This lid closes the elbow gearbox in a toy robot's forearm above its parting plane z = 0, with the output gear's axis as origin. It holds the upper ends of 2 × 20 mm steel pins, centred on z = 0, at (0, 0), (12.1, 3.2) and (16.3, −5.8), whose gears end at z = 6.9, 6.7 and 6.9, the first pin loading it with 21 N, and the upper half of a motor 10 mm wide, 12 high and 15 long, which lies along y at x = 26.3 with its front at y = 0.2, a 4 mm boss toward −y, and terminals and a second 4 mm boss, 1.2 mm long, behind. The base has the same rim, from x = −7.3 to 32.7 and at most 16.5 to each side, with posts of 3.9 mm up to z = 7.7 at (16.8, 13.6) and (26, −13.6); the output gear reaches out at −x into a barrel of 17.5 mm radius about x = −24, the forearm leaves 9.1 mm of height except over the pins and the screws' heads, and 200,000 are needed a year.

Height is scarce in a forearm, so the lid is a tray 9 mm high with a wall of about 1.2 mm. PA6 stays tough at that thickness, and a plain mould that opens along z forms it. Beside the two screw posts the room for them thins the wall to 0.7 mm, over a width of 3 mm, which PA6 still fills.

The pins reach z = 10 and would pierce the roof. Each seat therefore runs on into a small pip outside, to a bore depth of 10.3. That leaves at least 2.6 mm of grip beyond the chamfer: 21 N / (2 × 2.6) is about 4 MPa. The 3.9 mm bosses stop 0.15 mm above their gears and set the end play, and chamfers at their mouths find the pins when the lid goes on blind.

One rib, with a half-round notch, holds the motor's front boss. Two more stand beside its tail, so the worm cannot push it out of mesh. The rear wall is open for the terminals and the rear boss, and the opening's upper edge, 0.05 mm above that boss, keeps the tail down.

Toward the elbow the lid is cut away to the barrel's curve, so the gear can reach out. Two 2 mm screws go through the roof into the posts.

The part in CadQuery (millimetres):

```python
"""Elbow gearbox lid."""

import math
import cadquery as cq

RIB = 1.1  # at its top
CORE_DRAFT = 0.55
PLAY = 0.15  # beside what is trapped in a moulding, and across what runs in one
LEAD_IN = 0.3  # the chamfer that guides a pin into its seat


def tan(degrees):
    return math.tan(math.radians(degrees))


def polar(r, degrees, centre=(0, 0)):
    return centre[0] + r * math.cos(math.radians(degrees)), centre[1] + r * math.sin(math.radians(degrees))


def outline(corners, h, inset=0.0):
    """A closed outline at height h through corners (x, y, radius), moved inward by inset."""
    flat = [cq.Vector(x, y, 0) for x, y, _ in corners]
    path = cq.Workplane("XY", origin=(0, 0, h))
    for k, (corner, (_, _, r)) in enumerate(zip(flat, corners)):
        before = (corner - flat[k - 1]).normalized()
        after = (flat[(k + 1) % len(flat)] - corner).normalized()
        turn = math.atan2(before.cross(after).z, before.dot(after))
        inward = cq.Vector(0, 0, 1).cross(before + after).normalized()
        corner = corner + inward * (inset / math.cos(turn / 2))
        if r:
            r -= math.copysign(1, turn) * inset
        leg = r * abs(math.tan(turn / 2))
        start, end = corner - before * leg, corner + after * leg
        path = path.lineTo(start.x, start.y) if k else path.moveTo(start.x, start.y)
        if r:
            middle = corner + inward * math.copysign(r / math.cos(turn / 2) - r, turn)
            path = path.threePointArc((middle.x, middle.y), (end.x, end.y))
    return path.close().val()


def pad(at, length, width, h0, h1, draft):
    """A block centred on at, length by width at h0. It widens toward h1 by draft."""
    more = 2 * abs(h1 - h0) * tan(draft)
    return (
        cq.Workplane("XY", origin=(at[0], at[1], h0))
        .rect(length, width)
        .workplane(offset=h1 - h0)
        .rect(length + more, width + more)
        .loft(ruled=True)
    )


def post(at, d, h0, h1, draft):
    """A round post or hole, d across at h0. It narrows toward h1 by draft; a negative draft widens it."""
    long = abs(h1 - h0)
    return cq.Solid.makeCone(
        d / 2, d / 2 - long * tan(draft), long, cq.Vector(at[0], at[1], h0), cq.Vector(0, 0, math.copysign(1, h1 - h0))
    )


SCREW_D = 2.0
# Teeth: module, count
WORM_WHEEL, PINION, SPUR = (0.5, 28), (0.5, 10), (0.5, 30)
AXLE_GEAR, ELBOW_WHEEL = (0.5, 40), (0.5, 56)
WORM_D = 6
PIN_D = 2
PIN_LONG = 20
PIN_SEAT, PIP = PIN_LONG / 2 + 0.3, (3.9, 0.8)  # the seats take an ISO 2338 pin at +0.5; they end in pips of this diameter and floor
BOX_IN, BOX_HALF, BOX_WALL = 7.7, 9.0, 1.2
# Arm motor
MOTOR_FLATS, MOTOR_LONG, MOTOR_BOSS_D, MOTOR_TABS, MOTOR_SETBACK = 10, 15, 4, 3.4, 6


def pitch_r(teeth):
    module, count = teeth
    return module * count / 2


OUTLINE = [(-12, -12, 0), (2, -12, 6), (15, -16.5, 6), (32.7, -16.5, 1.5), (32.7, 16.5, 1.5), (15, 16.5, 6), (2, 12, 6),
           (-12, 12, 0)]
SCREWS = [(16.8, 13.6), (26, -13.6)]
BARREL_R = 17.5  # the elbow's barrel
IDLER_REACH = pitch_r(ELBOW_WHEEL) + pitch_r(AXLE_GEAR)

MIDDLE_AT = polar(pitch_r(AXLE_GEAR) + pitch_r(PINION), 15)
CLUTCH_AT = polar(pitch_r(SPUR) + pitch_r(PINION), -65, MIDDLE_AT)

# The place of each pin, and the top of what turns on it
PINS = [(MIDDLE_AT, 6.7), (CLUTCH_AT, 6.9), ((0, 0), 6.9)]

# The motor's face; its shaft points along -y
MOTOR_X = CLUTCH_AT[0] + pitch_r(WORM_WHEEL) + WORM_D / 2
MOTOR_Y = CLUTCH_AT[1] + MOTOR_SETBACK


def gearbox_skin(t):
    top, inset = BOX_HALF - t * (BOX_HALF - BOX_IN) / BOX_WALL, t - 0.07
    wires = [outline(OUTLINE, -2, inset), outline(OUTLINE, top, inset + (top + 2) * tan(0.6))]
    return cq.Workplane(obj=cq.Solid.makeLoft(wires, True))


def motor_cradle():
    """The rib that holds a lying motor's front boss, and one on each side of its tail, which keep the worm in mesh."""
    x0, x1 = MOTOR_X - MOTOR_BOSS_D / 2 - 1.2, MOTOR_X + 14
    boss = cq.Workplane("XZ", origin=(MOTOR_X, MOTOR_Y + 1, 0)).circle((MOTOR_BOSS_D + 0.1) / 2).extrude(4)
    front = pad(((x0 + x1) / 2, MOTOR_Y - 0.2 - RIB / 2), x1 - x0, RIB, 0.05, 55.05, 0.6).cut(boss)
    beside = MOTOR_FLATS / 2 + 0.06 + RIB / 2
    tail_y = MOTOR_Y + MOTOR_LONG - 3
    return [front, *(pad((MOTOR_X + x, tail_y), RIB, 8, 0.05, 55.05, 0.6) for x in (-beside, beside))]


def make_elbow_gearbox_lid():
    seats = [(at, min(high + PLAY, BOX_IN)) for at, high in PINS]

    # The skin less its room, with the ribs and bosses that are kept
    room = gearbox_skin(BOX_WALL)
    for kept in [post(at, PIP[0], face, 12, -0.6) for at, face in seats] + motor_cradle():
        room = room.cut(kept)
    below = cq.Workplane("XY", origin=(0, 0, -5)).box(200, 200, 10)
    lid = gearbox_skin(0).cut(below).cut(room)

    for at, _ in seats:
        lid = lid.union(cq.Workplane(obj=post(at, PIP[0], BOX_HALF, PIN_SEAT + PIP[1], 3)))

    # Screw holes, and the sockets that take the base's bosses
    lid = lid.cut(
        cq.Workplane("XY", origin=(0, 0, BOX_IN)).pushPoints(SCREWS).circle(SCREW_D / 2 + PLAY).extrude(12 - BOX_IN)
    )
    for at in SCREWS:
        lid = lid.cut(post(at, 2 * SCREW_D + 0.15, BOX_IN, -1, -1.2))

    # Pin seats, each with a lead-in
    for at, face in seats:
        mouth_d = PIN_D + 0.02 + 2 * (PIN_SEAT - face) * tan(CORE_DRAFT)
        lid = lid.cut(post(at, PIN_D + 0.02, PIN_SEAT, face - 0.1, -CORE_DRAFT))
        lid = lid.cut(post(at, mouth_d + 2 * LEAD_IN + 0.2, face - 0.1, face + LEAD_IN + 0.1, 45))

    # For the tail of a lying motor. The elbow's idler reaches out into the barrel.
    lid = lid.cut(pad((MOTOR_X, MOTOR_Y + MOTOR_LONG + 2), 2 * (MOTOR_TABS + 0.8), 4, MOTOR_BOSS_D / 2 + 0.05, -25, 1.0))
    lid = lid.cut(post((-IDLER_REACH, 0), 2 * BARREL_R + 0.7, 10, -3, -0.6))
    return lid.cut(pad(((-20 - 7.3) / 2, 0), 20 - 7.3, 30, 10, -3, 0.6))


result = make_elbow_gearbox_lid()
```
